On a small outdoor robot each drive wheel hangs outside a thin side frame, and its load tries to fold that frame outward. This part stiffens the joint.

Sizes are in mm: x outward from the robot's mid-plane, z up from the floor, y along the robot from the axle.
- Side frame: 2.5 steel sheet, outer face at x 127.5, reaching from y −12 to beyond y 58. Above z 324 it has an opening that starts at y 12. Its top flange has its underside at z 427 and runs out to x 147, with a small bend radius in the corner.
- Wheel pad: steel, top face at z 194.5, from x 127.5 to 180. Screw heads of 13 diameter stand on it at x 170, y ±15 and ±45.
- Load: 175 N at the tyre, x 268; allow three times that for kerbs.
- Outdoor use, inside the body.
- 100 a year.

The kerb load is 525 N acting 140 mm outside the frame, so 74 N m. The 2.5 mm sheet alone, 70 mm wide, has a section modulus of 73 mm³ and would see about 1,000 MPa.

A 4 mm plate standing on edge at the axle's centre line fixes that, and being flat it needs only laser cutting. It is S235, welded to pad, frame and flange. The foot runs out to x 178, 2 mm short of the pad's edge, which leaves room for the weld. Above the foot the moment falls towards the deck, so the plate tapers to 17.5 mm. Where the narrow part begins, about 43 N m remains; with a 30 mm strip of the frame working alongside, that gives about 110 MPa. A 40 mm radius eases the change of width.

The top inner corner is cut off by 5 mm to clear the frame's bend. At 4 mm thick the plate stands 6.5 mm clear of the nearest screw heads.

The part in build123d (millimetres):

```python
"""Axle gusset. It stands on the pad, and leads the wheel's moment up the side frame into the deck."""

import math
from build123d import *

FLOOR_Z, DECK_Z = 186, 432  # underside of the chassis floor, top of the deck
WELL_X = 146
SHEET = 2.5
FLOOR_TOP, DECK_UNDER = FLOOR_Z + SHEET, DECK_Z - SHEET
FRAME_X = 125
AXLE_PAD_T = 6
BRACKET_OUT = 178
PLATE_T = 4
X = Vector(1, 0, 0)
Y = Vector(0, 1, 0)


def across(y):
    """The plane at y in which points are x, z."""
    return Plane.XZ.offset(-y)


def outline(points, radius=0):
    """A sketch through corners (x, y) or (x, y, radius)."""
    with BuildSketch() as sketch:
        with BuildLine():
            Polyline([p[:2] for p in points], close=True)
        make_face()
        for p in points:
            if r := p[2] if len(p) > 2 else radius:
                fillet(sketch.vertices().sort_by_distance((*p[:2], 0))[0], r)
    return sketch.sketch


def prism(shape, axis, start, end, mode=Mode.ADD, radius=0):
    """An outline (y, z along X; x, z along Y; x, y along Z) extruded from start to end."""
    sketch = outline(shape, radius) if isinstance(shape, list) else shape
    plane = Plane.YZ.offset(start) if axis is X else across(start) if axis is Y else Plane.XY.offset(start)
    extrude(plane * sketch, abs(end - start), dir=axis * math.copysign(1, end - start), mode=mode)


web, foot, top, toe = FRAME_X + SHEET, FLOOR_TOP + AXLE_PAD_T, DECK_UNDER - SHEET, BRACKET_OUT
with BuildPart() as gusset:
    prism([(web, foot), (toe, foot), (toe, foot + 12, 5), (WELL_X - 1, 285, 40), (WELL_X - 1, top), (web + 5, top), (web, top - 5)], Y, -PLATE_T / 2, PLATE_T / 2)

result = gusset.part
```
